This is the aft end of a cage that carries a 12 kg sliding battery and turns inside a tube of 206 mm bore. Positions are (across, up) in mm from the cage's axis.

Front side:
- two 12 mm guide rods at (±76, 30), to be located closely, with M5 threads in their ends;
- two 12 mm square bars at (±40, 74), also M5;
- a lead screw at (0, 38) in an 8 × 16 × 5 mm bearing, with a 0.5 mm shim behind it; it pushes toward this plate with up to 350 N;
- a rubber stop at (0, −66), 15 mm across, with an M4 stud.

Aft side:
- a stub shaft on the axis, with a 21.96 mm pilot 3.5 mm long and four M4 threads on a 33 mm circle;
- a spoked wheel, fixed in the tube, 7 mm behind this plate and up to 1 mm nearer at depth.

A fixed cable duct runs along the top of the tube, its underside 96.8 mm from the axis, and the plate turns beneath it. Another cable bundle passes through the plate's middle and the stub's 14 mm bore, and needs a tie point near (34, 46). Rods and screw must be parallel to the stub. Mass counts against payload. Yearly need: 30.

Everything that must line up meets in this one plate, so the stub's bore, the bearing seat and both rod seats are bored from one zero after the outline is laser-cut. That sets their places, not their directions: rods and screw run parallel only if the plate at their far end is bored to the same positions.

I use 8 mm of aluminium 6061-T6. The bearing and its shim sink 5.5 mm into it, and the 2.5 mm left behind them, with a 13.5 mm hole, form the ledge for the screw's thrust: 350 N on 58 mm² is 6 MPa. The rods sink 2 mm into close seats; the M5 screws behind them only clamp. Their 5 mm heads pass the wheel with at least 1 mm to spare.

The disc is 190 mm across, 8 mm clear of the tube all round but only 1.8 mm clear of the cable duct, so it can't grow. Six round windows, from 30 to 60 mm, take out metal between the load points and leave a rim of at least 7 mm. The upper windows aren't symmetrical: the side at (34, 46) stays solid for two small holes that take the cable tie. Each seat has a 0.5 mm lead-in for assembly.

The model, in build123d:

```python
"""Rear plate, lying flat: x is across, y is up, and the front side is the top face, at z = 8."""

import math
from typing import NamedTuple
from build123d import *

HULL_R = 125
UP, DOWN = (0, 0, 1), (0, 0, -1)
BREAK = 0.5  # lead-in chamfer
UNF, UNF_PITCH = 11.11, 1.27  # 7/16-20 UNF, the thread of subsea penetrators
PITCH = {3: 0.5, 4: 0.7, 5: 0.8, 6: 1, 8: 1.25, 10: 1.5, UNF: UNF_PITCH}
CLEAR = {2: 2.4, 3: 3.4, 4: 4.5, 5: 5.5, 6: 6.6, 8: 9}  # ISO 273, medium


class Bore(NamedTuple):
    """A drilled hole, which may be tapped, countersunk or reamed."""

    at: tuple
    along: tuple
    d: float
    depth: float
    thread: float = 0
    pitch: float = 0
    tapped: float = 0
    sink: float = 0
    ream: float = 0


class Turned(NamedTuple):
    """Half a section about z. Points are (r, z), rising in z, or (r, z, radius) at the end of an arc, which a negative radius curves the other way; grooves and bays are (r, from, to), sloped bays the points of their floors."""

    outside: list
    inside: list = []
    grooves: list = []
    bays: list = []
    sloped: list = []


def polar(r, angle, centre=(0, 0)):
    return centre[0] + r * math.cos(math.radians(angle)), centre[1] + r * math.sin(math.radians(angle))


def circle_of(r, count, first=0, centre=(0, 0)):
    return [polar(r, first + 360 / count * k, centre) for k in range(count)]


def tan(angle):
    return math.tan(math.radians(angle))


def clear(at, m, wall, along=DOWN, sink=0):
    return Bore(at, along, CLEAR[m], wall + 1, sink=sink)


def tapped(at, m, length, along=DOWN, pitch=0, depth=0):
    pitch = pitch or PITCH[m]
    return Bore(at, along, math.ceil(round(10 * (m - pitch), 3)) / 10, depth or length + 2 * pitch, m, pitch, length)


def backward(points):
    """The same lines and arcs, from the other end."""
    return [(*p[:2], *q[2:]) for p, q in zip(points[::-1], [()] + points[:0:-1])]


BEARING_688 = (8, 16, 5)
PLAY = 0.02  # of a bearing's seat H7
SHIM_T = 0.5
CAGE_R = 95
PLATE_T = 8
GUIDES, GUIDE_D, GUIDE_SEAT = [(-76, 30), (76, 30)], 12, 2
BARS = [(-40, 74), (40, 74)]
SCREW_AT = (0, 38)
BUFFER_AT = (0, -66)
STUB_PILOT_R = 11
STUB_SCREWS = circle_of(16.5, 4, 45)
LIGHTENING = [*[((s * y, z), d) for s in (-1, 1) for y, z, d in ((55, -16, 60), (30, -66, 30))], ((-40, 42), 40), ((0, 70), 34)]
TRUNK_TIE_AT, TRUNK_TIE_TURN = (34, 46), 60
REAR_PLATE_HOLES = [
    *[clear((*p, PLATE_T), 5, PLATE_T) for p in GUIDES + BARS],
    *[clear((*p, PLATE_T), 4, PLATE_T) for p in STUB_SCREWS + circle_of(4.5, 2, TRUNK_TIE_TURN + 90, TRUNK_TIE_AT)],
    tapped((*BUFFER_AT, PLATE_T), 4, PLATE_T + 1.5),
    Bore((*SCREW_AT, PLATE_T), DOWN, 13.5, PLATE_T + 1),
]
BASE = (Align.CENTER, Align.CENTER, Align.MIN)


def half_section(shape):
    outside = shape.outside
    inside = shape.inside or [(0, outside[0][1]), (0, outside[-1][1])]
    with BuildSketch(Plane.XZ) as half:
        with BuildLine():
            ends = [[outside[k][:2], (inside[k][0], outside[k][1]), inside[k][:2]] for k in (0, -1)]
            for chain in (outside, inside, *ends):
                for a, b in zip(chain, chain[1:]):
                    if len(b) == 3 and b[2] > HULL_R:  # long, flat arcs; this plate has none
                        arc = RadiusArc(a[:2], b[:2], -b[2], mode=Mode.PRIVATE)
                        Spline(*[arc @ (k / 8) for k in range(9)], tangents=(arc % 0, arc % 1))
                    elif len(b) == 3:
                        RadiusArc(a[:2], b[:2], -b[2])
                    elif a[:2] != b:
                        Line(a[:2], b)
        make_face()
        for cuts, side in ((shape.grooves, Align.MIN), (shape.bays, Align.MAX)):
            for r, start, end in cuts:
                with Locations((r, start)):
                    Rectangle(HULL_R, end - start, align=(side, Align.MIN), mode=Mode.SUBTRACT)
        for floor in shape.sloped:
            points = floor if floor[0][1] < floor[-1][1] else backward(floor)
            with BuildLine():
                for a, b in zip(points, points[1:]):
                    if len(b) == 3:
                        RadiusArc(a[:2], b[:2], -b[2])
                    else:
                        Line(a[:2], b)
                Polyline(points[-1][:2], (0, points[-1][1]), (0, points[0][1]), points[0])
            make_face(mode=Mode.SUBTRACT)
    return half.sketch


def hole_body(hole):
    """What drill, tap, reamer and countersink take out; a thread is plain, at its major diameter."""
    r, top = hole.d / 2, (hole.thread or hole.ream or hole.d) / 2
    step = hole.tapped or hole.depth - 0.5
    mouth = [(hole.sink / 2, 0), (top, hole.sink / 2 - top)] if hole.sink else [(top, 0)]
    with BuildPart() as body:
        with BuildSketch(Plane.XZ):
            Polygon((0, 0), *mouth, *([(top, step), (r, step)] if top > r else []), (r, hole.depth), (0, hole.depth + r / tan(59)), align=None)
        revolve(axis=Axis.Z)
    return Plane(hole.at, z_dir=hole.along).location * Rot(0, 0, 20) * body.part


def drill(holes):
    for hole in holes:
        add(hole_body(hole), mode=Mode.SUBTRACT)


def turned(shape, holes=()):
    with BuildPart() as piece:
        revolve(half_section(shape), Axis.Z)
        drill(holes)
    return piece.part


def disc_outline(r, windows):
    with BuildSketch() as outline:
        Circle(r)
        for centre, d in windows:
            with Locations(centre):
                Circle(d / 2, mode=Mode.SUBTRACT)
    return outline.sketch


ROD_SEATS = [(p, GUIDE_D + 0.05, GUIDE_SEAT) for p in GUIDES]  # centre, diameter, depth
REAR_SEATS, MOTOR_SEATS = [[(SCREW_AT, BEARING_688[1] + PLAY, BEARING_688[2] + shim), *ROD_SEATS] for shim in (SHIM_T, 0)]
PILOT_BORE = ((0, 0), 2 * STUB_PILOT_R)


def seats(rows, face, turn):
    """The bearing's and the guide rods' seats, each with its lead-in."""
    for centre, d, depth in rows:
        add(Pos(*centre, face) * Rot(turn, 0, 0) * turned(Turned([(d / 2, -depth), (d / 2, -BREAK), (d / 2 + BREAK, 0)])), mode=Mode.SUBTRACT)


with BuildPart() as piece:
    extrude(disc_outline(CAGE_R, [PILOT_BORE, *LIGHTENING]), PLATE_T, dir=UP)
    Cone(STUB_PILOT_R + BREAK, STUB_PILOT_R, BREAK, align=BASE, mode=Mode.SUBTRACT)
    seats(REAR_SEATS, PLATE_T, 0)
    drill(REAR_PLATE_HOLES)

result = piece.part
```
